Design the rotating head that melts sugar and throws it out as threads. It runs at 5,000 rpm and 220 °C, is rinsed with water, and touches food. 1,200 a year.

Heights are from the hub flange on which it sits.

- Hub: flange 70 mm across; spigot 29.96 mm, 14 high; four M5 bolts, 20 long, on radius 29, 6 mm of them in the flange. A 3 mm probe stands 9.5 high at radius 21, midway between two of the bolts.
- Flat lid on top, 110 mm across: eight M4 on radius 49, reaching 6 mm in.
- Heating ring below, 72 to 106 mm: six M4 on radius 46, reaching 6 mm in.
- Three flat-footed fan tabs on the rim, 120° apart, M4 at height 9, reaching 5 mm in.

Grains of 0.8 to 1.5 mm arrive at the centre and must not leave unmelted. Total height at most 30 mm.

Heat enters at the underside and must reach the sugar quickly, so the head is aluminium, turned from both ends. Hard anodising would protect it from syrup and rinse water.

It is 110 mm across and 26 mm high. A 12 mm deep dish widens from 76 to 88 mm, so spin drives the melt outwards and up to the lid. The floor is 14 mm thick, level with the spigot's top, and leaves 6 mm of the M5 bolts for the hub.

Under the lid, 72 grooves lead out, 1 mm wide and 0.5 mm deep. The smallest grain, 0.8 mm, cannot pass. They stand in eight groups of nine, with the lid screws between the groups.

Three milled flats seat the tabs. The probe's hole is 10 mm deep, so the head lifts off it. At the rim's 29 m/s, hoop stress is only about 2,700 x 29² = 2.3 MPa.

CAD program (CadQuery, mm):

```python
"""Head. Sugar melts in the dish, and leaves as threads by the grooves under the lid, which are too low for its grains of 0.8 to 1.5. The hub flange on which it sits is at z = 124."""

import math
import cadquery as cq

HEAD_D = 110
HEAD_Z = (124, 150)
DISH = (88, 76, 138)
HEAD_BOLT_R = 29
LID_SCREW_R = 49
HEAT_RING_SCREW_R = 46
GROOVE_PITCH, GROOVES, GROOVE = 3.75, 9, (1, 0.5)  # degrees, grooves between two lid screws, width and depth
TAB_ANGLES = (15, 135, 255)
TAB_Z = 133
TAB_FLAT = 54
TAB_FLAT_H = 20
PROBE_R = 21
PROBE_HOLE = 3.1
UP = (0, 0, 1)
DOWN = (0, 0, -1)
RIGHT = (1, 0, 0)
CLEAR = {3: 3.4, 4: 4.5, 5: 5.5, 6: 6.6, 8: 9}
PITCH = {3: 0.5, 4: 0.7, 5: 0.8, 6: 1, 8: 1.25}
EDGE = 0.3


def polar(r, angle):
    return r * math.cos(math.radians(angle)), r * math.sin(math.radians(angle))


def circle_of(r, count, first=45):
    return [polar(r, first + 360 * k / count) for k in range(count)]


def holes(plane, spots, d, depth):
    """Holes from a plane into the metal behind it."""
    return cq.Workplane(plane).pushPoints(spots).circle(d / 2).extrude(-depth)


def tapped(plane, spots, d, depth):
    """Blind threads, drilled three pitches deeper."""
    return holes(plane, spots, d, depth).union(holes(plane, spots, d - PITCH[d], depth + 3 * PITCH[d]))


r, (low, top), (mouth, floor, dish) = HEAD_D / 2, HEAD_Z, DISH
under = cq.Plane(origin=(0, 0, low), xDir=RIGHT, normal=DOWN)
dish_floor = cq.Plane(origin=(0, 0, dish), xDir=RIGHT, normal=UP)
rim = cq.Plane(origin=(0, 0, top), xDir=RIGHT, normal=UP)

# The half section, (r, z) anticlockwise, with its square corners chamfered
head = (
    cq.Workplane("XZ")
    .polyline([
        (15 + EDGE, low),
        (r - EDGE, low),
        (r, low + EDGE),
        (r, top),
        (mouth / 2, top),
        (floor / 2, dish),
        (15 + EDGE, dish),
        (15, dish - EDGE),
        (15, low + EDGE),
    ])
    .close()
    .revolve(360, (0, 0, 0), (0, 1, 0))
)

for sector in range(8):
    first = 45 * sector - GROOVE_PITCH * (GROOVES // 2)
    head = head.cut(
        cq.Workplane(rim)
        .polarArray((mouth / 2 + r) / 2, first, GROOVE_PITCH, GROOVES, fill=False)
        .rect(r - mouth / 2 + 3, GROOVE[0])
        .extrude(-GROOVE[1])
    )

head = (
    head
    .cut(holes(dish_floor, circle_of(HEAD_BOLT_R, 4), CLEAR[5], dish - low))
    .cut(tapped(rim, circle_of(LID_SCREW_R, 8, 22.5), 4, 7))
    .cut(holes(under, [(PROBE_R, 0)], PROBE_HOLE, 10))
    .cut(tapped(under, circle_of(HEAT_RING_SCREW_R, 6, -45), 4, 7.5))
)

for angle in TAB_ANGLES:
    side = cq.Plane(origin=(*polar(TAB_FLAT, angle), 0), xDir=UP, normal=(*polar(1, angle), 0))
    flat = cq.Workplane(side).center(low + TAB_FLAT_H / 2, 0).rect(TAB_FLAT_H, 30).extrude(2)
    head = head.cut(flat).cut(tapped(side, [(TAB_Z, 0)], 4, 6))

result = head
```
